Each front castor of a platform trolley needs a bracket that hangs it under a rocking beam. Heights here are from the castor's top face.

The castor's plate is 100 mm across the trolley by 85 fore and aft, with four M8 bolts on 80 x 60 and nuts on top. The beam is a 40 mm wide, 30 mm deep steel tube running across, with its underside at 17. It pivots 171 mm inboard of the castor's centre, at height 32. Frame tubes cross above, undersides at 49, from 35 to 65 mm ahead of and behind the beam's middle. The bracket must stop the beam against them at 2 degrees of rock. A 6 mm lifting plate is welded to its outboard side, from 11 to 17 high.

The castor carries up to 1,400 N, trailing 38 mm. Make 600 a year.

The beam passes 17 mm above the castor, so the bracket is a channel: a floor for the castor and two legs that hold the beam. It is laser-cut and folded from 4 mm S235.

The castor's plate must lie flat. Bends of 8 mm outside radius on a channel 122 wide leave 106 mm of flat floor for the 100 mm plate. The channel is 100 mm long fore and aft, so it covers the plate and reaches 15 mm under each frame tube.

Notches 40.4 mm wide, starting 17 mm up, locate the beam for welding on both legs.

The legs are also the stop. The outer one stands 171 + 61 = 232 mm from the pivot and rises 232 x sin 2° = 8.1 mm at full rock. Its top is therefore set at 40.9 mm, 8.1 under the tubes, and the rock needs no separate stop.

CAD program (build123d, mm):

```python
"""Castor seat."""

import math
from build123d import *

SIDES = (1, -1)  # the cart's left (+x) and right; its nose points to -y
DECK_Z = 240
SHELL_WALL = 4
SHEET_T = 2
TUBE = 30
FRAME_TOP = DECK_Z - SHELL_WALL - SHEET_T
FRAME_LOW = FRAME_TOP - TUBE
CLEAR = {3: 3.4, 4: 4.5, 5: 5.5, 6: 6.6, 8: 9}  # clearance holes
CASTOR_X = 171
CASTOR_H = 155
CASTOR_HOLES = (80, 60)
BEAM = (40, 30)
ROCK_Z = 187
ROCK = 2
SEAT_T, SEAT = 4, (122, 100)
SEAT_TOP = ROCK_Z + (FRAME_LOW - ROCK_Z - (CASTOR_X + SEAT[0] / 2) * math.sin(math.radians(ROCK))) / math.cos(math.radians(ROCK))  # the seats' outer legs stop on the front members


def grid(pitch, middle=(0, 0)):
    return [(middle[0] + i * pitch[0] / 2, middle[1] + j * pitch[1] / 2) for i in SIDES for j in SIDES]


def block(xs, ys, zs, mode=Mode.ADD):
    with Locations((sum(xs) / 2, sum(ys) / 2, sum(zs) / 2)):
        Box(abs(xs[1] - xs[0]), abs(ys[1] - ys[0]), abs(zs[1] - zs[0]), mode=mode)


def both(size):
    return (-size / 2, size / 2)


def folded(plane, corners, t, r):
    """Section of bent sheet, t thick with inside radius r, along the corners of its middle line."""
    points = [Vector(*c) for c in corners]
    normals = [(b - a).normalized().rotate(Axis.Z, 90) for a, b in zip(points, points[1:])]
    mitres = [normals[0], *((m + n) / (1 + m.dot(n)) for m, n in zip(normals, normals[1:])), normals[-1]]
    left, right = ([p + m * (s * t / 2) for p, m in zip(points, mitres)] for s in SIDES)
    with BuildSketch(plane) as sketch:
        Polygon(*right, *left[::-1], align=None)
        for k in range(1, len(points) - 1):
            inner, outer = (left[k], right[k]) if normals[k - 1].cross(normals[k]).Z > 0 else (right[k], left[k])
            fillet(sketch.vertices().sort_by_distance(outer)[0], r + t)
            fillet(sketch.vertices().sort_by_distance(inner)[0], r)
    return sketch.sketch


def seat_section(plane, inside, t, high):
    half = inside / 2 + t / 2
    return folded(plane, [(-half, high), (-half, t / 2), (half, t / 2), (half, high)], t, t)


with BuildPart() as seat:
    extrude(seat_section(Plane.XZ, SEAT[0] - 2 * SEAT_T, SEAT_T, SEAT_TOP - CASTOR_H), SEAT[1] / 2, both=True)
    block(both(2 * SEAT[0]), both(BEAM[0] + 0.4), (ROCK_Z - BEAM[1] / 2 - CASTOR_H, SEAT_TOP), Mode.SUBTRACT)  # the beam lies in these notches
    with Locations(*grid(CASTOR_HOLES)):
        Hole(CLEAR[8] / 2)

result = seat.part
```
